This sheet, stacked 60 mm long, makes the iron core of a ten-pole servo rotor. It carries the flux between neighbouring magnets and passes their torque to the shaft, 11.6 N m at peak.

From the shaft's axis:

- The shaft is 22.03 mm in diameter, with a keyway 4 mm wide whose floor lies 10 mm from the axis.
- Ten magnets, 36° apart, are 10.6 mm wide. Their flat undersides lie 18.8 mm from the axis, and one is centred on the keyway. They are glued on and need locating sideways while the glue sets.

The rotor reaches 4,000 rpm and about 100 °C, and should have little inertia, because the axes start and stop all day. The flux in it hardly changes as it turns. We build 5,000 rotors a year, and the stack must arrive as one solid piece.

Flux here is nearly steady, so 0.5 mm M400-50A is thin enough, and 120 sheets make the 60 mm. That is 600,000 sheets a year, work for a progressive die. The strip carries bonding varnish, and a heated choke under the die joins the blanks into full-length packs.

The outline has ten flats, 18.8 mm from the axis. Between them stand ribs 0.8 mm high, which leave 10.7 mm for each 10.6 mm magnet and locate it sideways.

The bore is 22 mm, a 0.03 mm press on the shaft. A tab 3.9 mm wide enters the keyway and stops 0.1 mm short of its floor, so it sets the angle and backs up the press fit without spoiling it.

Ten 5 mm holes on a 15.2 mm radius cut inertia. Each lies under the middle of a magnet, where the flux parts to both sides and the iron is least needed.

CAD program (CadQuery, mm):

```python
"""Rotor lamination."""

from math import atan2, cos, degrees, hypot, radians, sin
import cadquery as cq

SHEET = 0.5
POLES = 10
CORE_BORE, CORE_FLAT = 22, 18.8
CORE_TAB_W, CORE_TAB_H, TAB_PLAY = 4, 1, 0.1
CORE_HOLE_D, CORE_HOLE_R = 5, 15.2
MAGNET_W = 10.6
RIB_H = 0.8


def polar(r, angle):
    return r * cos(radians(angle)), r * sin(radians(angle))


def spun(point, angle):
    """A point turned about the origin."""
    return polar(hypot(*point[:2]), degrees(atan2(point[1], point[0])) + angle)


def core_outline():
    """Ten flats for the magnets, with a rib at each corner."""
    w = MAGNET_W / 2 + 0.05
    pocket = [(CORE_FLAT + RIB_H, -w), (CORE_FLAT, -w), (CORE_FLAT, w), (CORE_FLAT + RIB_H, w)]
    return [spun(p, 360 * k / POLES) for k in range(POLES) for p in pocket]


tab = (
    cq.Workplane("XY")
    .box(1.5, CORE_TAB_W - TAB_PLAY, SHEET, centered=(False, True, False))
    .translate((CORE_BORE / 2 - CORE_TAB_H + TAB_PLAY, 0, 0))
)

lamination = (
    cq.Workplane("XY")
    .polyline(core_outline())
    .close()
    .moveTo(0, 0)
    .circle(CORE_BORE / 2)
    .extrude(SHEET)
    .union(tab)
)

holes = (
    cq.Workplane("XY")
    .polarArray(CORE_HOLE_R, 0, 360, POLES)
    .circle(CORE_HOLE_D / 2)
    .extrude(SHEET)
)

result = lamination.cut(holes)
```
